Staff plug a charger into the side of our robot every day. This piece holds the charging socket behind the opening in the wall.

Datum: the wall's outer face on the socket's centre line, heights from the top of the aluminium shelf inside. The socket is a block 36.6 mm wide, 48 long and 16 high, lying flat with its mouth 4 mm in and its axis 40.1 mm up. Two vertical holes for M3 go through it, 31 mm in and 9.5 mm to each side. The shelf offers two M4 threads, 25 mm in and 35 mm to each side. Its edge bends upward, and the bend ends 6.3 mm in. Keep within 55 mm of the wall and 60 mm to each side.

Plugging in pushes the socket inward with about 100 N. One per robot, 100 a year.

The socket has to sit 32.1 mm above the shelf and not move when pushed. I bend a hat from 1.9 mm 5052 aluminium: a flat top 44 mm wide, two legs, and two feet that reach 42 mm to each side.

The hat is turned so that its legs run in the direction of the push. They are then loaded along their 32 mm length, where they are stiff, and not across the thin sheet. The push of 100 N at 40 mm height tips the bracket with 4 N m about the foot's edge, 16 mm from the screws, so each of the two M4 screws holds 125 N.

The bracket begins 9 mm behind the wall's face, clear of the shelf's bend. The feet have 4.5 mm holes. The top has two 3 mm holes for pressed-in M3 studs, over which the socket drops, so nobody has to hold a screw from underneath.

CAD program (CadQuery, mm):

```python
"""Socket bracket. Its origin is on the shelf's top, 25 mm behind the wall's outer face, on the socket's centre line; x points inward, z up.

HAT_X and SOCKET_X count from the robot's middle, and the heights SOCKET_Z, SHELF_Z, SHELF_TOP and HAT_TOP from the floor.
"""

import cadquery as cq

WIDTH = 424
SOCKET_Z = 264
THIN_T, THIN_R = 1.9, 2.5  # brackets and shelf: thickness, inside bend radius
CLEAR = {3: 3.4, 4: 4.5, 5: 5.5, 6: 6.6, 8: 9}
SHELF_Z = 222
SHELF_TOP = SHELF_Z + THIN_T
PLUG_H = 16
PLUG_HOLES = 19
PLUG_HOLE_AT = 27
HAT_X, HAT_L, HAT_W, HAT_FEET, HAT_END = -187, 32, 44, 70, 42  # the charging socket's bracket
HAT_TOP, SOCKET_X = SOCKET_Z - PLUG_H / 2, -WIDTH / 2 + 4
SIDES = (-1, 1)  # a stud hole on each side of the socket's centre line

HAT_STUDS = [(SOCKET_X + PLUG_HOLE_AT - HAT_X, e * PLUG_HOLES / 2) for e in SIDES]


def hat(half, height, foot, length):
    """A strap that stands on two feet: half its inside width, inside height, where the feet end, and its length along x."""
    leg, top = half + THIN_T, height + THIN_T
    right = [(half, height), (half, 0), (foot, 0), (foot, THIN_T), (leg, THIN_T), (leg, top)]
    left = [(-y, z) for y, z in reversed(right)]

    def at_bend(edge):
        return abs(edge.Center().y) < foot - THIN_T

    def inside(edge):
        return THIN_T / 2 < edge.Center().z < height + THIN_T / 2

    return (
        cq.Workplane("YZ")
        .polyline(right + left)
        .close()
        .extrude(length / 2, both=True)
        .edges("|X")
        .filter(lambda e: at_bend(e) and inside(e))
        .fillet(THIN_R)
        .edges("|X")
        .filter(lambda e: at_bend(e) and not inside(e))
        .fillet(THIN_R + THIN_T)
    )


bracket = (
    hat(HAT_W / 2 - THIN_T, HAT_TOP - THIN_T - SHELF_TOP, HAT_END, HAT_L)
    .faces(">Z")
    .workplane(origin=(0, 0, 0))
    .rarray(1, HAT_FEET, 1, 2)
    .hole(CLEAR[4])
    .pushPoints(HAT_STUDS)
    .hole(3)
)

result = bracket
```
